- Carries three servomotors in a vertical row on the rear of a robot's forearm.
- Datum: the middle motor's axis and the arm's rear face, which is about 180 x 456 mm with rounded corners.
- Motors: 142 mm square, 13 kg, 196 mm long, 30 Nm peak, 152 mm apart. Each has a 130 mm pilot 3 mm high, and four M8 screws on a 165 mm circle, in 11 mm holes in its flange.
- The outer two drive belts through pulleys 88 mm across, which pass through the plate. These motors must shift 1.5 mm either way to tighten the belts.
- A 33 mm coupling passes at the middle.
- A bearing ring, 88 mm wide and 12 mm thick, sits in the arm side; four M5 countersunk screws on a 73 mm circle reach it from the motor side.
- The arm has eight M8 threads at ±80 mm across and ±48 and ±108 mm up. Its two 8 mm pins stand at ±74 mm across; one is a diamond pin with a collar 10 mm wide and 2 mm high.
- 200 a year.

Everything here is a flat face, a bore or a hole, so I mill the plate from 6061-T6. It needs no casting pattern, and aluminium keeps the forearm light.

At the middle, 22 mm of thickness holds the 4 mm motor seat, the 12 mm ring seat and 6 mm between them for the countersunk screws. It also gives the motor screws 16 mm of thread. The outline follows the arm's rear face, 180 x 456 mm, and covers the motors' 446 mm.

The middle seat fits its motor's pilot. The outer seats are 133 mm, which, with the 11 mm holes in the motors' flanges, allows the 1.5 mm shift each way. Their 96 mm openings still clear the pulleys by 2.4 mm at full shift.

One pin is round and locates; the diamond pin only sets the angle. An 11 mm counterbore, 2.1 mm deep, gives its collar room.

The part in FreeCAD (millimetres):

```python
"""Motor plate, laid flat: z = 0 is the face on the arm, the motors stand on the top, and their row runs along y, with the middle one's axis at the origin."""

import math

import FreeCAD as App
import Part
from FreeCAD import Vector

LEAD = 0.5  # lead-in chamfer
PITCH = {3: 0.5, 4: 0.7, 5: 0.8, 6: 1, 8: 1.25, 10: 1.5, 12: 1.75, 16: 2, 20: 2.5}
CLEAR = {3: 3.4, 4: 4.5, 5: 5.5, 6: 6.6, 8: 9, 10: 11, 12: 13.5, 16: 17.5, 20: 22}


def ring(circle, count, start=0.0):
    """Even places on a bolt circle."""
    return tuple(polar(circle / 2, start + 360 * k / count) for k in range(count))


def polar(radius, angle):
    return radius * math.cos(math.radians(angle)), radius * math.sin(math.radians(angle))


COLLAR_ROOM = (11, 2.1)
SMALL_PILOT_D, SMALL_SCREW, SMALL_SPOTS = 130, 8, ring(165, 4, 45)
PILOT_H = 3
PLATE_W, PLATE_H, PLATE_T, PLATE_R = 180, 456, 22, 44
MOTOR_PITCH = 152
PLATE_SPOTS = [(y, z) for y in (-80, 80) for z in (-108, -48, 48, 108)]
PLATE_DOWELS = [(-74, 0), (74, 0)]
BELT_TAKE_UP = 1.5
SUPPORT_D, SUPPORT_T, SUPPORT_BORE, SUPPORT_SPOTS = 88, 12, 51, ring(73, 4, 45)  # the bearing ring in the arm side: outside, thickness, bore, screws


def up(z):
    return App.Placement(Vector(0, 0, z), App.Rotation())


def down(z):
    return App.Placement(Vector(0, 0, z), App.Rotation(Vector(1, 0, 0), 180))


def places(room, plane, spots):
    """The room that a cut takes out, at each of its spots."""
    return [room.transformed((plane * App.Placement(Vector(x, y, 0), App.Rotation())).toMatrix())
            for x, y in spots]


def seat(plane, d, depth, spots=[(0, 0)]):
    """A bore with a lead-in."""
    r = d / 2
    bore = Part.makeCylinder(r, depth - LEAD, Vector(0, 0, -depth))
    lead_in = Part.makeCone(r, r + 2 * LEAD, 2 * LEAD, Vector(0, 0, -LEAD))
    return places(bore.fuse(lead_in), plane, spots)


def tap(plane, size, depth, spots=[(0, 0)]):
    """A blind thread; its hole is drilled deeper by tap_room."""
    tap_room = 2.5 * PITCH[size]
    core = Part.makeCylinder((size - PITCH[size]) / 2, tap_room, Vector(0, 0, -depth - tap_room))
    thread = Part.makeCylinder(size / 2, depth + 1, Vector(0, 0, -depth))
    return places(thread.fuse(core), plane, spots)


def drill(plane, d, depth, spots=[(0, 0)]):
    """A hole with a flat bottom."""
    return places(Part.makeCylinder(d / 2, depth + 1, Vector(0, 0, -depth)), plane, spots)


def countersink(plane, d, spots=[(0, 0)]):
    r = d / 2
    return places(Part.makeCone(0, r + LEAD, r + LEAD, Vector(0, 0, -r)), plane, spots)


def dowel_holes(plane, d, spots):
    """Reamed for half a dowel."""
    return drill(plane, d, d + 1, spots)


MOTOR_SPOTS = [(0, k * MOTOR_PITCH) for k in (1, 0, -1)]
PLATE_CUTS = {
    "middle motor seat": seat(up(PLATE_T), SMALL_PILOT_D, PILOT_H + 1),
    "belt motor seats": seat(up(PLATE_T), SMALL_PILOT_D + 2 * BELT_TAKE_UP, PILOT_H + 1, MOTOR_SPOTS[::2]),
    "pulley ways": drill(up(PLATE_T), 96, PLATE_T + 0.5, MOTOR_SPOTS[::2]),
    "coupling way": drill(up(PLATE_T), SUPPORT_BORE, PLATE_T + 0.5),
    "motor screws": tap(up(PLATE_T), SMALL_SCREW, 16, [(x, y + z) for _, z in MOTOR_SPOTS for x, y in SMALL_SPOTS]),
    "holes": drill(up(PLATE_T), CLEAR[8], PLATE_T + 0.5, PLATE_SPOTS),
    "support holes": drill(up(PLATE_T - PILOT_H - 1), CLEAR[5], PLATE_T - SUPPORT_T - PILOT_H, SUPPORT_SPOTS),
    "support countersinks": countersink(up(PLATE_T - PILOT_H - 1), 11.2, SUPPORT_SPOTS),
    "support seat": seat(down(0), SUPPORT_D, SUPPORT_T),
    "collar room": drill(down(0), *COLLAR_ROOM, PLATE_DOWELS[-1:]),
    "dowels": dowel_holes(down(0), 8, PLATE_DOWELS),
}

plate = Part.makeBox(PLATE_W, PLATE_H, PLATE_T, Vector(-PLATE_W / 2, -PLATE_H / 2, 0))
plate = plate.makeFillet(PLATE_R, [e for e in plate.Edges if e.BoundBox.ZLength > PLATE_T / 2])
for rooms in PLATE_CUTS.values():
    plate = plate.cut(rooms)

result = plate.removeSplitter()
Part.show(result)
```
